Keep the mower's starter rope at the handle, within the user's reach. The rope is 4 mm thick, and its recoil spring pulls the hand grip against this part; the grip's neck, 14 mm wide, must not slip through. The part mounts crosswise through a handle tube of 22 mm outside diameter, drilled to suit. On the tube's inner side a hand knob holds it. The knob is 16 mm high, and its M6 nut sits 3 to 8 mm from the tube.

The rope has to go in sideways, as it comes knotted to its grip, and must not jump out in use. A hard start pulls the rope with 150 N and may press this part with as much. The place is wet and often knocked. 100,000 a year.

The rope can't be threaded through a closed eye, yet it must not escape from an open one. A hook that the tube itself closes solves both. It is 6 mm S235 wire, bent back on itself so that its tip rests on the tube. For this the hook stands at 45 degrees to the tube. As drawn it won't stay there: the tip bears on the tube's slope, where each newton of the knob's pull turns the hook with about 7 N mm, and friction at tip, holes and thread, taken as 0.2, holds back less than 5. The hook swings crosswise, the knob goes slack, and the tip can stand 5.6 mm off the tube, which lets the rope jump out. So the shank must get two pressed ears, 8 mm across and 4 mm thick, that lie along the tube on its outer side and take the knob's pull, and the hook's leg must be 1 mm shorter, so that the ears seat first and the tip's gap stays well under the rope's 4 mm. The hook then needs holding at its angle only while the knob is tightened. With the knob slackened, the hook slides outward by more than the rope's 4 mm, and the rope slips under the tip.

The eye is 7.5 mm wide inside, which passes the rope and holds back the grip's 14 mm neck. It reaches 15 mm out from the tube. If the rope pulls with 150 N at its far end, the shank bends at the tube's wall with 2.25 N m on 21 mm³, about 106 MPa, even without the tip's support. At the ears, on 17 mm³, it will be about 132 MPa.

The shank reaches 18 mm past the tube's inner side, through nut and knob, and takes a cut M6 thread there. Wire bending, thread cutting and zinc plating finish it.

The model, in FreeCAD:

```python
"""Rope guide. The origin lies on the tube's axis, z points away from the knob, and the tube runs at 45 degrees to x."""

import math

import FreeCAD as App
import Part
from FreeCAD import Vector

GUIDE_WIRE, GUIDE_BEND = 6, 6.5
GUIDE_SPAN = 2 * GUIDE_BEND + 0.5
GUIDE_BOTTOM, GUIDE_TOP, GUIDE_END = -29, 29, 8.85

bend_z = GUIDE_TOP - GUIDE_BEND
mid = GUIDE_BEND * math.sqrt(0.5)

start = Vector(0, 0, GUIDE_BOTTOM)
p1 = Vector(0, 0, bend_z)
m1 = Vector(GUIDE_BEND - mid, 0, bend_z + mid)
p2 = Vector(GUIDE_BEND, 0, GUIDE_TOP)
p3 = Vector(GUIDE_SPAN - GUIDE_BEND, 0, GUIDE_TOP)
m2 = Vector(GUIDE_SPAN - GUIDE_BEND + mid, 0, bend_z + mid)
p4 = Vector(GUIDE_SPAN, 0, bend_z)
end = Vector(GUIDE_SPAN, 0, GUIDE_END)

path = Part.Wire([
    Part.LineSegment(start, p1).toShape(),
    Part.Arc(p1, m1, p2).toShape(),
    Part.LineSegment(p2, p3).toShape(),
    Part.Arc(p3, m2, p4).toShape(),
    Part.LineSegment(p4, end).toShape(),
])

profile = Part.Wire([Part.makeCircle(GUIDE_WIRE / 2, start, Vector(0, 0, 1))])
result = path.makePipeShell([profile], True, False)
Part.show(result)
```
